- Front body of a driverless shuttle: bonnet, both front wings and the wall behind the front passengers' seat, closed against spray.
- Datum: ground below the middle of the front axle; x sideways, y rearward, z up.
- Steel beam under the deck: M6 screws at y 0, x ±100 and ±300, deck top at z 675.
- Frame behind the wall: M6 screws at z 190, x ±285 and ±345.
- Tyres 538 mm across, centred at x ±645, turn up to 35°.
- Roof legs, 60 x 30 mm, enter the wings at x ±647, y 12, with cables beside them.
- Service opening 400 x 240 mm, centred at y 170.
- Chassis rails, 40 mm wide and 80 mm high, pass through the wall at x ±200, z 190; cables pass at x -64 to -25, z 262. Beside the rail at x 200 run a brake pipe and a cable, both at x 165, z 190 and 215.
- Frame stays, 25 mm square, pass through the wings' rear ends at x ±652, z 242.5.
- Key switch in the deck at x -400, y 130, and two aerials at x ±290, y 100, each with a 22 mm stem.
- Six 22 mm holes for distance sensors; two lamps a side.
- Lower edge at least 100 mm above ground, width within 1.6 m.
- A person may lean on it with 300 N. Sun and rain all year; 100 a year.

A skin this large and curved, at 100 a year, suits vacuum forming, which needs only a one-sided mould. ASA holds its colour in sunlight without paint. The wall is 5 mm, but a flat along the lower edge behind each wheel opening leaves only about 3 mm there; whether it takes the 300 N everywhere is to be tested.

Forming asks for draft and soft corners. The wall behind the seat therefore leans by 40 mm over its height of 550 mm, about 4°. It turns into the deck with a 40 mm radius, and a 20 mm cove joins deck and wings. The deck is flat, so a hatch can seal on it.

Everything else is routed or drilled afterwards. The lower edge is cut level at 125 mm. Wheel openings of 315 mm radius leave at least 36 mm round the tyre when it points ahead and the shuttle stands empty. Slots of 82 x 70 mm pass each roof leg with its cables. The screw holes are 10 mm, for sleeves that let the screws tighten without crushing the plastic.

The bare wall would let spray through: the ways for the chassis rails leave up to 35 mm open on each side of them, 43 mm above and 25 mm below, and the cable way is a hole of 111 mm. Covers of 3 mm EPDM sheet, which are separate pieces, therefore close them: 141 x 164 mm at each rail, down to the wall's lower edge, and 141 x 141 mm at the cables. They lap the wall by 15 mm, which stays clear of the screws at x ±285, and are slit to fit closely round rail, brake pipe and cables. Few glues hold on EPDM, so butyl tape fixes them, from the seat's side, once the cables are laid and before the seat is fitted. The wings' rear ends would let spray through too: the slots for the frame stays are 50 mm wide and open for 105 mm below each stay. A cover of the same sheet, 80 x 155 mm, closes each slot, taped on from inside the wing and slit from below for the stay.

CAD program (CadQuery, mm):

```python
"""Nose."""

from math import cos, radians, sin, tan
import cadquery as cq

WHEELBASE, TRACK, WIDTH = 2560, 1290, 1500
TYRE_R, TYRE_W = 269, 165
CLEARANCE = 125                      # lower edge of the bodywork
CABIN_Y = 1375                       # the benches face each other about this line
SIDES = (1, -1)                      # left, right
SHELL_T, BUCK_Z = 5, 60              # wall; the forming buck starts below the trimmed edge
NOSE = (
    ((0, -440, 60), (0, -427, 230), (0, -421, 440), (0, -417, 560), (0, -335, 670), (0, -205, 758), (0, -110, 758), (0, -80, 670), (0, -50, 60)),
    ((240, -434, 60), (220, -422, 230), (200, -417, 440), (190, -413, 560), (190, -331, 670), (190, -201, 758), (180, -106, 758), (175, -76, 670), (165, -46, 60)),
    ((462, -390, 60), (428, -385, 230), (380, -382, 440), (350, -382, 560), (330, -314, 670), (320, -184, 760), (300, -92, 760), (290, -62, 670), (275, -34, 60)),
    ((496, -392, 60), (462, -378, 230), (414, -370, 440), (388, -371, 560), (385, -303, 671), (385, -171, 761), (360, -82, 761), (345, -52, 670), (325, -25, 60)),
    ((520, -408, 60), (490, -393, 230), (444, -377, 440), (430, -362, 560), (440, -288, 672), (450, -155, 763), (420, -68, 763), (400, -40, 670), (375, -14, 60)),
    ((680, -362, 60), (662, -356, 230), (630, -338, 440), (605, -312, 560), (585, -226, 676), (580, -122, 764), (505, -42, 768), (480, -16, 670), (450, 6, 60)),
    ((756, -322, 60), (750, -310, 230), (743, -266, 440), (735, -195, 570), (708, -135, 686), (692, -72, 774), (562, 5, 774), (545, 25, 670), (518, 40, 60)),
    ((754, -160, 60), (749, -145, 230), (743, -100, 440), (739, -50, 580), (730, -20, 700), (705, 20, 788), (570, 70, 788), (548, 85, 680), (520, 90, 60)),
    ((754, 80, 60), (749, 90, 230), (743, 115, 440), (739, 140, 575), (730, 180, 695), (703, 215, 785), (570, 215, 785), (548, 200, 680), (520, 160, 60)),
    ((754, 200, 60), (750, 235, 200), (745, 300, 365), (742, 355, 475), (732, 420, 580), (703, 470, 665), (570, 470, 665), (545, 410, 580), (520, 240, 60)),
    ((754, 280, 60), (751, 355, 160), (748, 460, 265), (746, 545, 335), (736, 630, 400), (708, 700, 450), (565, 700, 450), (536, 610, 400), (520, 310, 60)),
    ((754, 320, 60), (753, 420, 105), (751, 540, 160), (750, 640, 200), (742, 718, 230), (716, 772, 255), (560, 772, 255), (528, 700, 230), (520, 350, 60)),
    ((754, 340, 60), (754, 445, 60), (754, 570, 60), (754, 670, 60), (748, 730, 60), (722, 778, 60), (555, 778, 60), (520, 725, 60), (520, 370, 60)))
DECK_Z, DECK_HALF, DECK_R = 675, 600, 40           # flat deck behind each bench
BULKHEAD_FOOT, BULKHEAD_TOP = 965, 1010            # from the cabin's middle
WHEEL_ARCH_R, WHEEL_ARCH_Z, WHEEL_ARCH_Y = 315, TYRE_R, 10
COVE_R = 20                                        # between deck and wings
ARCH_X, ARCH_Y, TUMBLEHOME = 612, 16, 6            # inner face at the foot; lean inward
ARCH_RAKE = 5
ARCH_DEPTH = 60
LEG_END = -138                       # the tube's ends, below the feet
LEG_SLOT = (82, 70, 10)              # opening in the wing for the tube and the roof cables
SONAR_D = 22
NOSE_SONARS = ((175, 362), (605, 362))             # x, z
WING_SONAR = (583, 345)                            # y, z
AERIAL_AT = (290, 100)
KEY_SWITCH_AT = (-400, 130)                        # x, y in the front deck
HEADLAMP = (568, -180, 626, 92)                    # x, y of the scoop's back, z, diameter
INDICATOR = (450, -282, 580, 54)
NOTCH_ZS, NOTCH_D = (165, 218), 111                # ways through the bulkheads for rails, arms and cables; in the nose, rubber covers close what these leave open
CABLE_WAY_X, CABLE_WAY_Z = -40, 230
DECK_SCREWS, BULKHEAD_SCREWS, BULKHEAD_SCREW_Z = (-300, -100, 100, 300), (285, 345), 190
MOUNT_SLEEVE = (8, 7.5)
WING_STAY_X = 652
WING_NOTCH_ZS, WING_NOTCH_D = (138, 172, 206, 240), 50
HATCH = (400, 240)                                 # service opening in the deck
DECK_HATCH_Y = 170
HATCH_RIM = 30
SILL_IN = 615
SILL_TOP = 288
SILL_GAP = 3
RAIL_X = 200
RIVET_NUT_HOLE = 9                                 # for M6
STOP_HOLE = 22.3                                   # IEC 60947-5-1 panel hole

X, Y, Z = cq.Vector(1, 0, 0), cq.Vector(0, 1, 0), cq.Vector(0, 0, 1)


def fair(points):
    """Twice as many points, nearer to the cubic spline that the given ones control."""
    out = [points[0]]
    for a, b, c in zip(points, points[1:], [*points[2:], None]):
        out += [(a + b) / 2, b if c is None else (a + b * 6 + c) / 8]
    return out


def wings(inset):
    """The horseshoe of bonnet and wings as a solid, inset from the outer skin."""
    half = [[cq.Vector(*p) for p in row] for row in NOSE]
    rows = [fair(fair(row)) for row in [[cq.Vector(-p.x, p.y, p.z) for p in row] for row in half[:0:-1]] + half]
    net = list(zip(*(fair(fair(column)) for column in zip(*rows))))
    last_row, last = len(net) - 1, len(net[0]) - 1
    tangent = lambda a, b, c: (c - b).normalized() + (b - a).normalized()
    sections = []
    for i, row in enumerate(net):
        points = []
        for j, point in enumerate(row):
            a, b = min(max(i, 1), last_row - 1), min(max(j, 1), last - 1)
            normal = tangent(*(r[b] for r in net[a - 1:a + 2])).cross(tangent(*net[a][b - 1:b + 2])).normalized()
            point = point - normal * inset
            points.append(cq.Vector(point.x, point.y, BUCK_Z) if i in (0, last_row) or j in (0, last) else point)
        slopes = [points[1] - points[0], *((c - a) / 2 for a, c in zip(points, points[2:])), points[-1] - points[-2]]
        curves = [cq.Edge.makeSpline(points[a:b + 1], tangents=[slopes[a], slopes[b]], parameters=list(range(a, b + 1)), scale=False)
                  for a, b in ((0, 12), (12, 18), (18, 25), (25, last))]      # flank, shoulder, crest, inner wall
        sections.append(cq.Wire.assembleEdges([*curves, cq.Edge.makeLine(points[-1], points[0])]))
    return cq.Solid.makeLoft(sections, True)


def first_hit(body, start, way):
    """Where a line from outside first meets a body, and the normal there, towards the start."""
    face = body.facesIntersectedByLine(start, way, direction="AlongAxis")[0]
    line = cq.Edge.makeLine(start, start + way * WHEELBASE)
    points = sorted((v.Center() for v in line.split(face).Vertices()), key=lambda p: (p - start).Length)
    normal = face.normalAt(points[1])
    return points[1], normal if normal.dot(way) < 0 else -normal


def deck_line(inset, bottom, back):
    """(y, z) corners from the bulkhead's foot over the deck, to a distance back from the cabin's middle."""
    lean = (BULKHEAD_TOP - BULKHEAD_FOOT) / (DECK_Z - BUCK_Z)
    wall = lambda z: (CABIN_Y - (BULKHEAD_FOOT + lean * (z - BUCK_Z) + inset), z)
    return [wall(bottom), wall(DECK_Z - inset), (CABIN_Y - back, DECK_Z - inset)]


def cove_stations():
    """Along the cove between deck and wings: the centre of its arc, and the normals of wing and deck."""
    reach, stations = COVE_R - 1, []
    corners = [cq.Vector(0, y, z) for y, z in deck_line(-reach, CLEARANCE - 22, BULKHEAD_TOP + 285)]
    middle = cq.Wire.makePolygon(corners).fillet(DECK_R + reach)
    wall, bend, deck = sorted(middle.Edges(), key=lambda edge: edge.Center().z)
    rays = [(edge.positionAt(t), X, X.cross(edge.tangentAt(t)))
            for edge, shares in ((wall, [k / 12 for k in range(13)]), (bend, (0.2, 0.4, 0.6, 0.8)), (deck, (0, 0.25, 0.5, 0.75, 1)))
            for t in shares]
    rays.sort(key=lambda ray: ray[0].z + abs(ray[0].y - CABIN_Y))
    end, away = rays[-1][0], -Y
    rays += [(end + X * 480, X * cos(radians(a)) + away * sin(radians(a)), Z) for a in range(6, 90, 6)]
    rays += [(end + X * x, away, Z) for x in range(480, -1, -30)]
    body = wings(-reach)
    for start, way, up in rays:
        centre, normal = first_hit(body, start, way)
        stations.append((centre, normal, up if up.z > 0 else -up))
    return stations + [[cq.Vector(-v.x, v.y, v.z) for v in station] for station in stations[-2::-1]]


def cove(stations, inset):
    sections = []
    for centre, wing, deck in stations:
        arc = [centre - normal * (COVE_R + inset) for normal in (wing, (wing + deck).normalized(), deck)]
        root = centre - (wing + deck) * ((COVE_R + inset + 6) / (1 + wing.dot(deck)))
        sections.append(cq.Wire.assembleEdges([
            cq.Edge.makeThreePointArc(*arc), cq.Edge.makeLine(arc[2], root), cq.Edge.makeLine(root, arc[0])]))
    return cq.Solid.makeLoft(sections, True)


def hull(stations, inset):
    """The nose as a solid: the wings and the deck between them, cut off level below."""
    foot, corner, back = deck_line(inset, BUCK_Z / 2, CABIN_Y + 100)
    below = cq.Workplane().box(2 * WIDTH, 2 * WHEELBASE, CLEARANCE, centered=(True, True, False))
    return (
        cq.Workplane("YZ", origin=(-DECK_HALF, 0, 0))
        .polyline([foot, corner, back, (back[0], foot[1])]).close()
        .extrude(2 * DECK_HALF)
        .edges(cq.selectors.NearestToPointSelector((0, *corner))).fillet(DECK_R - inset)
        .union(wings(inset), clean=False)
        .union(cove(stations, inset), clean=False)
        .cut(below)
    )


def at(origin, z=Z, x=None):
    """A place: its origin, and where the piece's z and x point."""
    z = z.normalized()
    if x is None:
        x = Y if abs(z.x) > 0.9 else X
    return cq.Plane(origin, x - z * x.dot(z), z)


skin = wings(0)


def on_skin(start, way):
    """The place where a line from outside meets the nose, with z square to the skin."""
    return at(*first_hit(skin, cq.Vector(*start), way))


def sonar_places():
    ends = [on_skin((side * x, CABIN_Y - WHEELBASE, z), Y) for x, z in NOSE_SONARS for side in SIDES]
    return ends + [on_skin((side * TRACK, *WING_SONAR), X * -side) for side in SIDES]


def deck_fittings():
    """The key switch, and the aerials of router and radio stop."""
    return [at((*KEY_SWITCH_AT, DECK_Z)), *(at((side * AERIAL_AT[0], AERIAL_AT[1], DECK_Z)) for side in SIDES)]


def bulkhead_place(x):
    """On the cabin's side of a bulkhead at the height of its screws, with z out of it."""
    foot, corner = (cq.Vector(x, *p) for p in deck_line(0, BULKHEAD_SCREW_Z, 0)[:2])
    return at(foot, (corner - foot).cross(X))


def body_mounts():
    deck = [at((x, 0, DECK_Z)) for x in DECK_SCREWS]
    return deck + [bulkhead_place(side * x) for side in SIDES for x in BULKHEAD_SCREWS]


def hatch_screws():
    width, length = HATCH
    return [(share * width, b * (length / 2 + HATCH_RIM - 9)) for share in (-0.3, 0.3) for b in SIDES]


def sill_end():
    """y of a sill's front end at half its height, where it follows the wing."""
    place = on_skin((SILL_IN + 25, CABIN_Y, (CLEARANCE + SILL_TOP) / 2), -Y)
    return round(place.origin.y) + SILL_GAP


def shell_holes():
    """Round holes of the nose: (place with z out of the skin, diameter, reach to either side)."""
    bulkhead_y, stay_y = CABIN_Y - (BULKHEAD_FOOT + 12), sill_end() - 8
    holes = [(place, SONAR_D, 10) for place in sonar_places()]
    holes += [(place, MOUNT_SLEEVE[0] + 2, 10) for place in body_mounts()]
    holes += [(at((x, DECK_HATCH_Y + y, DECK_Z)), RIVET_NUT_HOLE, 10) for x, y in hatch_screws()]
    for side in SIDES:
        holes += [(at((side * RAIL_X, bulkhead_y, z), Y), NOTCH_D, 20) for z in NOTCH_ZS]
        holes += [(at((side * WING_STAY_X, stay_y, z), Y), WING_NOTCH_D, 25) for z in WING_NOTCH_ZS]
        holes += [(at((side * x, y - 80, z), -Y), d, 80) for x, y, z, d in (HEADLAMP, INDICATOR)]
    holes.append((at((CABLE_WAY_X, bulkhead_y, CABLE_WAY_Z), Y), NOTCH_D, 20))
    return holes + [(place, STOP_HOLE, 12) for place in deck_fittings()]


def leg_slot():
    """x, y of the opening in the left wing."""
    height, lean = LEG_END + 90, radians(TUMBLEHOME)
    return (round(ARCH_X - height * sin(lean) + ARCH_DEPTH / 2 * cos(lean)),
            round(ARCH_Y + height * tan(radians(ARCH_RAKE))))


axle = WHEEL_ARCH_Y
slot_x, slot_y = leg_slot()
openings = (
    cq.Workplane(origin=(0, DECK_HATCH_Y, DECK_Z))
    .box(HATCH[0], HATCH[1], HATCH[1])
    .edges("|Z").fillet(20)
)
for side in SIDES:
    wheel_arch = (
        cq.Workplane(at((side * TRACK / 2, axle, WHEEL_ARCH_Z), X * side, -Z))
        .cylinder(TYRE_W, WHEEL_ARCH_R, centered=(True, True, False))
    )
    # a narrow flat along the rim, to lie on while it is routed
    flat = (
        cq.Workplane(at((side * WIDTH / 2, axle, CLEARANCE), X * side, Y))
        .box(WHEELBASE, 2 * CLEARANCE, 10, centered=(True, True, False))
    )
    slot = (
        cq.Workplane(origin=(side * slot_x, slot_y, DECK_Z + 10))
        .box(LEG_SLOT[0], LEG_SLOT[1], 200, centered=(True, True, False))
        .edges("|Z").fillet(LEG_SLOT[2])
    )
    openings = openings.union(wheel_arch).union(flat).union(slot)
for place, d, reach in shell_holes():
    openings = openings.union(cq.Workplane(place).cylinder(2 * reach, d / 2))

stations = cove_stations()
(outer_rim, *outer), (inner_rim, *inner) = (
    sorted(hull(stations, inset).faces().vals(), key=lambda face: face.Center().z) for inset in (0, SHELL_T))
rim = cq.Face.makeFromWires(outer_rim.outerWire(), [inner_rim.outerWire()])
shell = cq.Solid.makeSolid(cq.Shell.makeShell([*outer, *inner, rim]))

result = cq.Workplane(obj=shell).cut(openings, clean=False)
```
